A quarter-turn handle closes an oven's door. The rose carries its spindle through the door. Datum: the spindle's axis and the door's front face.

- Door: 4.5 mm thick here, with a 30.3 mm opening and three 4.5 mm holes evenly spaced on a 21 mm radius, one of them level with the axis, on the right as seen from the front. Its edge is 30 mm from the axis.
- Spindle: 12 mm, in two bronze bushes, 16 mm outside and 12 mm long.
- In front, from 12 to 22.5 mm, the spindle has a 15.8 mm collar. Two O-rings on it, with 12.8 mm groove roots and 2 mm cord, must hold the handle where it is left. A 16 mm tube rises from the collar.
- Behind, a latch cam begins at 36.8 mm. A 4 mm stop pin must reach into its arc slot, at 11.5 mm radius, directly below the axis.
- Load: 100 N on the handle, 119 mm from the axis and 60 mm in front of the door.
- Visible; wiped with alcohol.
- 1,000 a year.

A handle pulled 60 mm in front of the door tries to tilt its spindle, so the bushes should stand far apart. A 30 mm spigot runs 36 mm back through the door, almost to the cam, and puts their centres 36 mm apart. With 100 N up or down along the grip the front bush takes 100 × (54 + 36) / 36 = 250 N.

Each bush sits in a 16 mm bore against a shoulder. In front that bore runs on for 10 mm and squeezes the O-rings by 20%; a short taper leads them in. The rings stand 16.8 mm across, so a taper that opened only to 16.6 mm could nick them with its edge. This one opens to 17 mm over a length of 1.5 mm, and the neck is 18 mm across to keep a 0.5 mm rim.

Against its stop the handle puts 100 × 119 / 11.5 = 1,030 N on the pin. Its hole is 12 mm deep and lies midway in the spigot's wall, with 1.5 mm left on either side. The same force comes back through the spindle: the pin meets the cam about 39.4 mm behind the door's front face, so the rear bush takes (100 × 54 + 1,030 × 45.4) / 36 = 1,450 N. On 12 × 12 mm that is 10 N/mm², and sintered bronze at rest bears about 20.

The 52 mm flange covers the door's holes and sweeps up to the handle. Its three M4 threads are blind, so no screw shows.

All but the screw and pin holes is round, so it is turned, from stainless 304, and polished.

The model, in OpenSCAD:

```openscad
// Handle rose. The door's face is z = 0.

$fn = 96;
eps = 0.01;

TAP_DRILL = 3.3;  // M4
ROSE_D = 52;
ROSE_T = 12;
ROSE_NECK = 18;
ROSE_BLEND = 10;
ROSE_SPIGOT = 30;
ROSE_SPIGOT_L = 36;
ROSE_CHAMFER = 0.6;
ROSE_SCREW = 4;
ROSE_SCREW_R = 21;
ROSE_TAPPED = 7;
SPINDLE_BUSH_D = 16;
SPINDLE_BUSH_L = 12;
ROSE_BORE = 13;  // between the bushes' shoulders
ROSE_LEAD_IN = [0.5, 1.5];  // the O-rings' lead-in; they stand 16.8 across
STOP_PIN_R = 11.5;
STOP_PIN_SEAT = 12;
TAP_ROOM = 2.5;
SPRING_PIN_D = 4;

top = ROSE_T + ROSE_BLEND;
seat = SPINDLE_BUSH_D / 2;

// What a twist drill takes from z = 0 upward.
module drilled(d, depth) {
    rotate_extrude()
        polygon([[0, -eps], [d / 2, -eps], [d / 2, depth], [0, depth + 0.3 * d]]);
}

module body() {
    rotate_extrude()
        polygon(concat(
            [
                [0, -ROSE_SPIGOT_L],
                [ROSE_SPIGOT / 2 - ROSE_CHAMFER, -ROSE_SPIGOT_L],
                [ROSE_SPIGOT / 2, -ROSE_SPIGOT_L + ROSE_CHAMFER],
                [ROSE_SPIGOT / 2, 0],
                [ROSE_D / 2, 0],
                [ROSE_D / 2, ROSE_T - ROSE_CHAMFER],
                [ROSE_D / 2 - ROSE_CHAMFER, ROSE_T]
            ],
            // its face sweeps up into the handle
            [for (i = [0 : 24]) let (a = 270 - i * 90 / 24)
                [ROSE_NECK / 2 + ROSE_BLEND + ROSE_BLEND * cos(a), top + ROSE_BLEND * sin(a)]],
            [[0, top]]
        ));
}

module spindle_bore() {
    translate([0, 0, -ROSE_SPIGOT_L - eps])
        cylinder(d = ROSE_BORE, h = ROSE_SPIGOT_L + top + 2 * eps);
    translate([0, 0, top - ROSE_BLEND - SPINDLE_BUSH_L])
        cylinder(r = seat, h = ROSE_BLEND + SPINDLE_BUSH_L + eps);
    translate([0, 0, top - ROSE_LEAD_IN[1]])
        cylinder(r1 = seat,
                 r2 = seat + ROSE_LEAD_IN[0] * (1 + eps / ROSE_LEAD_IN[1]),
                 h = ROSE_LEAD_IN[1] + eps);
    translate([0, 0, -ROSE_SPIGOT_L - eps])
        cylinder(r = seat, h = SPINDLE_BUSH_L + eps);
}

module rose_screws() {
    for (turn = [0, 120, 240])
        rotate([0, 0, turn])
            translate([ROSE_SCREW_R, 0, 0]) {
                drilled(TAP_DRILL, ROSE_TAPPED + TAP_ROOM);
                translate([0, 0, -eps])
                    cylinder(d = ROSE_SCREW, h = ROSE_TAPPED + eps);
            }
}

difference() {
    body();
    spindle_bore();
    rose_screws();
    translate([0, -STOP_PIN_R, -ROSE_SPIGOT_L])
        drilled(SPRING_PIN_D, STOP_PIN_SEAT);
}
```
